- Covers the turning tail of a drilling spindle where it sticks out of the top of the belt housing. Nobody must be able to touch it.
- Datum: the housing's machined seat, z = 0, on the spindle's axis.
- The tail is 25 mm across its splines, reaches z 89.5 with the quill up, turns at up to 2500 rpm and drops 130 mm as the drill feeds.
- The housing offers an M52x1.5 thread, 8 mm deep and open below, and a seat 64 mm across.
- The motor's mounting beside it leaves 60 mm of radius free.
- It must come off by hand for greasing, and stand oil and the odd knock.
- There is no other load.
- 200 a year.

This is a guard with no load, so plastic will do, and acetal stands oil, takes knocks and cuts a clean thread. An injection mould would not pay for 200 a year, so I turn it from 90 mm bar.

The cap is a hollow cone, 62 mm across at the foot and 43 mm at the top, 105 mm high, with a wall that thins from about 9 mm at the foot to 4 mm at the top. Inside it is 101 mm high, so the tail stops 11.5 mm short of the roof and has over 5 mm of air at its side.

A threaded stub 9 mm long screws through the housing's 8 mm thread, which is open below, so nothing stops it before the shoulder seats. A relief groove at the shoulder lets it close fully. Held by its thread alone, the cap could be spun off by anyone while the spindle turns, which would bare 89.5 mm of spline at up to 2500 rpm. So its foot is a flange 84 mm across and 6 mm thick, and one M5x12 cap screw, 37 mm from the axis, locks it to the housing's roof. Greasing starts with a hex key; with the screw out, the cap spins off by hand.

The thread never stops at quite the same angle: 0.01 mm of dirt under the shoulder turns the screw's hole 1.5 mm out of line. So the flange has twelve holes. The cap is turned home and then back to the next hole, by 30° at most, which lifts it no more than 0.13 mm. Any cap then fits any housing.

I ask the housing's designer for two things. One is an M5 thread through the roof, 37 mm from the axis, on the side away from the motor; the screw enters it by 6 mm. The other is a machined seat 88 mm across instead of 64, or the flange overhangs it by 10 mm all round and can land on the rough casting before the shoulder seats.

The hollow, the thread, and the flange's underside, rim and holes are cut first. The thread then screws into a tapped ring in the chuck, up to the shoulder, for the outer cone; soft jaws would have only the flange's 6 mm rim to grip, with 99 mm standing out.

CAD program (OpenSCAD, mm):

```openscad
// Spindle cap.

$fn = 180;

RELIEF_WIDTH = 3;  // the thread's relief, for its pitch of 1.5
RELIEF_DEPTH = 1.1;
SPINDLE_CAP_D = 62;
SPINDLE_CAP_TOP_D = 43;
SPINDLE_CAP_H = 105;
SPINDLE_CAP_TOP_FILLET = 5;
SPINDLE_CAP_THREAD = 52;
SPINDLE_CAP_STUB = 9;
SPINDLE_CAP_WALL = 4;
FLANGE_D = 84;
FLANGE_T = 6;
FLANGE_HOLE_R = 37;
FLANGE_HOLE_D = 5.5;  // clears the M5 screw that locks the cap
FLANGE_HOLES = 12;  // the cap turns back to the next one, by 30 degrees at most

r = SPINDLE_CAP_D / 2;
top_r = SPINDLE_CAP_TOP_D / 2;
thread_r = SPINDLE_CAP_THREAD / 2;
wall = SPINDLE_CAP_WALL;

// The threaded stub as (radius, z), from its chamfered tip through the relief to the shoulder.
stub = [
    [thread_r - RELIEF_DEPTH, -SPINDLE_CAP_STUB],
    [thread_r, -SPINDLE_CAP_STUB + RELIEF_DEPTH],
    [thread_r, -RELIEF_WIDTH],
    [thread_r - RELIEF_DEPTH, -RELIEF_WIDTH],
    [thread_r - RELIEF_DEPTH, 0]
];

// The flange as (radius, z), from the shoulder's rim to the foot of the tapered side.
flange = [
    [FLANGE_D / 2, 0],
    [FLANGE_D / 2, FLANGE_T],
    [r - FLANGE_T * (r - top_r) / SPINDLE_CAP_H, FLANGE_T]
];

// The rounded top edge, tangent to the tapered side and the flat top.
taper = atan((r - top_r) / SPINDLE_CAP_H);
fillet_x = top_r - SPINDLE_CAP_TOP_FILLET * (1 - sin(taper)) / cos(taper);
fillet_z = SPINDLE_CAP_H - SPINDLE_CAP_TOP_FILLET;
fillet_steps = 24;
top_edge = [
    for (i = [0 : fillet_steps])
        let (a = taper + (90 - taper) * i / fillet_steps)
        [fillet_x + SPINDLE_CAP_TOP_FILLET * cos(a), fillet_z + SPINDLE_CAP_TOP_FILLET * sin(a)]
];

module cap() {
    difference() {
        rotate_extrude()
            polygon(concat(
                [[thread_r - wall, -SPINDLE_CAP_STUB]],
                stub,
                flange,
                top_edge,
                [
                    [0, SPINDLE_CAP_H],
                    [0, SPINDLE_CAP_H - wall],
                    [top_r - wall, SPINDLE_CAP_H - wall]
                ]
            ));
        for (i = [0 : FLANGE_HOLES - 1])
            rotate([0, 0, i * 360 / FLANGE_HOLES])
                translate([FLANGE_HOLE_R, 0, -1])
                    cylinder(d = FLANGE_HOLE_D, h = FLANGE_T + 2);
    }
}

cap();
```
